When a line blocks, a syringe pump has to notice within 0.025 mm of commanded plunger travel that its motor has stalled, and this part, turning with the motor, chops the beam of a fixed optical sensor to show it. It sits against the end of a 16 mm pulley, on a 5 mm shaft with a flat 2.0 mm from the axis, and runs midway in the sensor's 3 mm gap, where the beam crosses 13.5 mm from the axis and the gap's floor lies 19.3 mm from it; tensioning the belt can shorten both by 1 mm. One turn moves the plungers 0.529 mm, the motor enters its mount through a 36 mm opening with this part already on, and 600 a year are needed, for a closed case at 5 to 40 °C.

Twenty-four slots give a pulse every 0.529 / 24 = 0.022 mm of plunger travel, inside the 0.025 mm allowed. They are 1.5 mm wide on a 13.5 mm radius, which leaves 2π × 13.5 / 24 − 1.5 = 2.0 mm of metal between them to block the beam.

Each slot is 4 mm long and keeps its full width from 12.25 to 14.75 mm from the axis. The beam therefore still crosses the full width when belt tensioning brings it to 12.5 mm.

The outside diameter is 34 mm. That passes the 36 mm opening with 1 mm each side and stays 19.3 − 1 − 17 = 1.3 mm off the gap's floor at full tension.

The disc is laser cut from 0.46 mm stainless 304 and tumbled: opaque, rust-free without a coating, and with no stamping tool to pay for at 600 a year. In the 3 mm gap it has 1.27 mm free on each face. The D-shaped bore, 0.05 mm clear of shaft and flat, makes it turn with the motor, and glue holds it to the pulley's end.

The model, in CadQuery:

```python
"""Encoder disc."""

import math

import cadquery as cq

FLAT_DEEP = 0.5
MOTOR_SHAFT = 5
DISC_D, DISC_T, DISC_SLOTS, DISC_TRACK, DISC_SLOT = 34, 0.46, 24, 13.5, (4, 1.5)

bore_r = MOTOR_SHAFT / 2 + 0.05
flat_y = MOTOR_SHAFT / 2 - FLAT_DEEP + 0.05
flat_x = math.sqrt(bore_r**2 - flat_y**2)

bore = (
    cq.Workplane("XY")
    .moveTo(-flat_x, flat_y)
    .threePointArc((0, -bore_r), (flat_x, flat_y))
    .close()
    .extrude(DISC_T)
)

disc = (
    cq.Workplane("XY")
    .circle(DISC_D / 2)
    .polarArray(DISC_TRACK, 0, 360, DISC_SLOTS)
    .slot2D(*DISC_SLOT)
    .extrude(DISC_T)
    .cut(bore)
)

result = disc
```
